- Distance ring and dust cover between two castings of a robot's balancer drum: the band that carries the drum's pivots, and the rear bell.
- Each casting has a round pilot of 313.2 mm diameter, 4 mm high, with a flat shoulder behind it. The shoulders stand 90 mm apart.
- Four 12 mm tie rods run past outside, their axes 175 mm from the drum's axis. They clamp the bell toward the band.
- The rods pass the balancer's force on through this ring: up to 61 kN of compression, besides the clamping.
- No pressure inside. Workshop air with clay dust.
- 400 pieces a year.

This is a short column under even end load, so a rolled and seam-welded ring of S235 sheet does the job. A casting would only add machining.

The bore is 314 mm, which leaves 0.8 mm on the pilots for the roundness of a rolled part. With a 3 mm wall the outside is 320 mm, 9 mm clear of the tie rods.

The section is π × 317 × 3 = 2990 mm², so 61 kN gives about 20 MPa and leaves ample room for the clamping. The seam runs lengthwise and carries no hoop load, since the drum isn't pressurised.

Length is the size that matters: both ends must be square and 90 mm apart to seat all round. Powder coating keeps rust off.

The part in CadQuery (millimetres):

```python
"""Rear shell."""

import cadquery as cq

SHELL_D = 320
SHELL_T = 3
BAND_W = 60
END_PLATE_AT = -120
start = 0
end = -END_PLATE_AT - BAND_W / 2
bore = SHELL_D - 2 * SHELL_T

result = (
    cq.Workplane("XY", origin=(0, 0, start))
    .circle(SHELL_D / 2)
    .circle(bore / 2)
    .extrude(end - start)
)
```
